This rail closes one end of the bottom of a welded robot frame. It ties the lengthwise rails together and carries the end posts.

Positions are measured along the rail from its middle:
- Four lengthwise rails meet its inner face at ±210 and ±327.3 mm. They are 25.4 mm square 6061 tube with 1.6 mm walls, level with it top and bottom.
- Posts of the same tube stand on it at ±210 and ±327.3 mm, and at one end of the frame also at ±112 mm.
- The frame is 680 mm wide over all.
- In a bump, each rail at ±210 presses down with 170 N. The rails at ±327.3 hold it up.
- Nothing is screwed to it.
- Indoor use; two are needed a year.

The neighbours are 6061 tube and the joints are permanent, so I weld like to like: 25.4 mm square 6061-T6 tube with the same 1.6 mm wall, which heats evenly with the rails and posts.

The load acts 117 mm inside the supports, so the bending moment is 170 x 0.117 = 20 N m. With a section modulus of 1,137 mm³ that is 18 MPa, against about 115 MPa yield beside a weld. A solid bar would weigh 1.2 kg instead of 0.28 kg and gain nothing useful.

The rail runs the full 680 mm and the lengthwise rails butt against it. Both ends are therefore plain square saw cuts. It has no holes, because nothing is screwed to it.

The model, in build123d:

```python
"""Lower end rail."""

import math
from collections import namedtuple
from build123d import *

X = Vector(1, 0, 0)
ON = (Align.CENTER, Align.CENTER, Align.MIN)
Sawn = namedtuple("Sawn", "length w h holes start end", defaults=((), (0, 0), (0, 0)))  # ends: mitre and bevel


def tan(degrees):
    return math.tan(math.radians(degrees))


TUBE = 25.4
WALL = 1.6
COARSE = {3: 0.5, 4: 0.7, 5: 0.8, 6: 1, 8: 1.25, 12: 1.75}
BREAK, DRILL_POINT = 0.5, 118  # lead-in on reamed and bored through holes; angle of a drill's point
FRAME_W = 680
LOWER_END_RAIL = Sawn(FRAME_W, TUBE, TUBE)


def drill(*holes):
    """Cuts holes in the piece that is being built; a blind one ends in the drill's point, and is drilled four pitches past its thread."""
    for hole in holes:
        core, deep = core_of(hole)
        with Locations(Plane(hole.at, z_dir=hole.along)):
            Cylinder(hole.d / 2, hole.depth, align=ON, mode=Mode.SUBTRACT)
            if hole.kind in ("ream", "bore") and not hole.blind:
                Cone(hole.d / 2 + BREAK, hole.d / 2, BREAK, align=ON, mode=Mode.SUBTRACT)
            if hole.blind:
                Cylinder(core / 2, deep, align=ON, mode=Mode.SUBTRACT)
                with Locations((0, 0, deep)):
                    Cone(core / 2, 0, core / 2 / tan(DRILL_POINT / 2), align=ON, mode=Mode.SUBTRACT)


def core_of(hole):
    """Diameter and depth of the drilling under a thread or a reamed hole."""
    pitch = hole.pitch or COARSE.get(hole.d, 0)
    if hole.kind == "tap":
        return round(hole.d - pitch + 0.001, 1), hole.depth + 4 * pitch * hole.blind
    if hole.kind == "ream":
        return round(hole.d - 0.3, 1), hole.depth + hole.blind
    return hole.d, hole.depth


piece = LOWER_END_RAIL

with BuildPart() as part:
    with BuildSketch(Plane.YZ):
        Rectangle(piece.w, piece.h)
        Rectangle(piece.w - 2 * WALL, piece.h - 2 * WALL, mode=Mode.SUBTRACT)
    extrude(amount=piece.length / 2 + piece.h, both=True)
    for way, (mitre, bevel) in ((-1, piece.start), (1, piece.end)):
        split(bisect_by=Plane(X * way * piece.length / 2, z_dir=Vector(1, -tan(mitre), -tan(bevel)) * way), keep=Keep.BOTTOM)
    drill(*piece.holes)

result = part.part
```
